Where a drive wheel stands in a gap in the edge of a robot's floor plate, this removable piece closes the outline and carries a glued rubber strip 7 mm thick, whose outer face lies 325 mm from the centre plane. The tyre's outer side is at 305 mm, and it needs an opening at least 176 mm long, centred on the axle; two M5 threads in the 5 mm floor plate are at 301 mm, 118 mm before and behind the axle, and fixed rails begin at 128 mm. It takes side knocks of up to 400 N, comes off for every tyre change, and is needed 3,000 times a year.

Only 13 mm lie between the tyre and the back of the rubber strip. I use a C-shaped bar of 10 mm S235 plate, laser-cut, with two 30 mm wide ends and a strip 9 mm wide past the wheel. That leaves 4 mm to the tyre.

A knock of 400 N in the middle, between screws 236 mm apart, makes 23.6 N m. In a section 9 mm wide and 10 mm high that is 175 MPa, below the yield of 235, and the bar gives less than 1 mm. The 10 mm height is also the face to which the rubber is glued.

The recess is 188 mm long, 6 mm more than the opening at each end. The bar is 252 mm long and stops 2 mm short of the rails. Once the covers above it are off, two M5 screws from above are all that has to be undone to take it off.

The model, in FreeCAD:

```python
"""Wheel bar. It closes the base round a drive wheel, and comes off to let the wheel out; x is measured from the robot's centre plane, y from the axle and z from the top of the floor plate."""

import FreeCAD as App
import Part
from FreeCAD import Vector

SIDES = (1, -1)  # right and left, or front and rear


def corners(x, y, centre=(0, 0)):
    return [(centre[0] + i * x, centre[1] + j * y) for i in SIDES for j in SIDES]


CLEAR = {3: 3.4, 4: 4.5, 5: 5.5, 6: 6.6, 8: 9, 10: 11}
BODY_W = 650
BUMPER_END = 128
STRIP_T = 7
WHEEL_GAP, WHEEL_BAR_T, WHEEL_BAR_SCREW = (130, 176), 10, (301, 118)


def block(width, height, z0, z1, centre, radius):
    """Rectangular pad from z0 to z1, with rounded corners."""
    x, y = centre
    pad = Part.makeBox(width, height, z1 - z0, Vector(x - width / 2, y - height / 2, z0))
    upright = [e for e in pad.Edges if e.BoundBox.ZLength > (z1 - z0) / 2]
    return pad.makeFillet(radius, upright)


outer = BODY_W / 2 - STRIP_T
bar = block(30, 2 * BUMPER_END - 4, 0, WHEEL_BAR_T, (outer - 15, 0), 3)
window = block(40, WHEEL_GAP[1] + 12, 0, WHEEL_BAR_T, (outer - 29, 0), 6)
bar = bar.cut(window)
for x, y in corners(*WHEEL_BAR_SCREW)[:2]:
    bar = bar.cut(Part.makeCylinder(CLEAR[5] / 2, WHEEL_BAR_T, Vector(x, y, 0)))

result = bar.removeSplitter()
Part.show(result)
```
